- A circuit breaker's toggle is pushed shut by a hardened pin. This part sits on the toggle and takes that push. When the breaker trips, the toggle folds round the pin while it may still be pressing, and friction there would delay the opening.
- It turns on a hardened stud of 6 mm diameter, fixed between two links whose inner faces are 9 mm apart.
- The pin is parallel to the stud. Its pushing part is 12 mm in diameter and 8 mm wide, centred between the links.
- A lever below leaves a radius of 8 mm free round the stud's axis.
- Load: 40 N m on the drive levers, at 32 mm, gives 1.25 kN, applied as a knock.
- It turns only part of a revolution each time, for 8,000 operations.
- Dry indoor air, greased at assembly; 20,000 a year.

The pin must roll off the toggle instead of scraping along it, so a loose ring on the stud takes the push. It turns only a little each time, and a plain greased bore is enough: 1250 N / (6 x 8.5 mm) is about 25 N/mm².

The outside sees far more. Steel on steel along 7.9 mm, with radii of 5 and 6, the contact pressure is 0.418 x √(158 N/mm x 206,000 / 2.73), about 1440 N/mm². Soft steel would be dented by that, so the roller is turned from 16MnCr5, case-hardened, then ground inside and out.

It is 10 in diameter with a 6.1 bore, which leaves a wall of nearly 2 and 3 mm of air inside the free radius. At 8.5 long it has 0.25 beside each link and meets the pin's pushing part over 7.9 of its 8 mm. The outer edges are chamfered 0.3.

The part in build123d (millimetres):

```python
"""Roller."""

from build123d import *

ROOT = 0.5
STUD_D = 6
ROLLER_D = 10
ROLLER_LONG = 8.5
OVER = 0.1  # an eye that a pressed pin passes through is so much over its size


def profile(*corners):
    """A polygon through (u, v) or, with a rounded corner, (u, v, radius)."""
    points = [c[:2] for c in corners]
    turn = sum(a[0] * b[1] - a[1] * b[0] for a, b in zip(points, points[1:] + points[:1]))
    with BuildSketch() as sketch:
        Polygon(*(points if turn > 0 else points[::-1]), align=None)
        for u, v, radius in (c for c in corners if len(c) == 3):
            fillet(sketch.vertices().sort_by_distance((u, v, 0))[0], radius)
    return sketch.sketch


def stepped(start, *steps, bore=0, edge=0.3, roots=()):
    """Half the section of a round piece about z: from start, each step is (diameter, z where it ends); both ends are chamfered, and the shoulders at roots are rounded."""
    corners, z = [], start
    for diameter, end in steps:
        corners += [(diameter / 2, z), (diameter / 2, end)]
        z = end
    for at in roots:
        inner = min(corner for corner in corners if corner[1] == at)
        corners[corners.index(inner)] = (*inner, ROOT)
    if edge:
        corners = [(corners[0][0] - edge, start), (corners[0][0], start + edge), *corners[1:-1], (corners[-1][0], z - edge), (corners[-1][0] - edge, z)]
    return Plane.XZ * profile((bore / 2, start), *corners, (bore / 2, z))


with BuildPart() as roller:
    revolve(stepped(0, (ROLLER_D, ROLLER_LONG), bore=STUD_D + OVER), Axis.Z)

result = roller.part
```
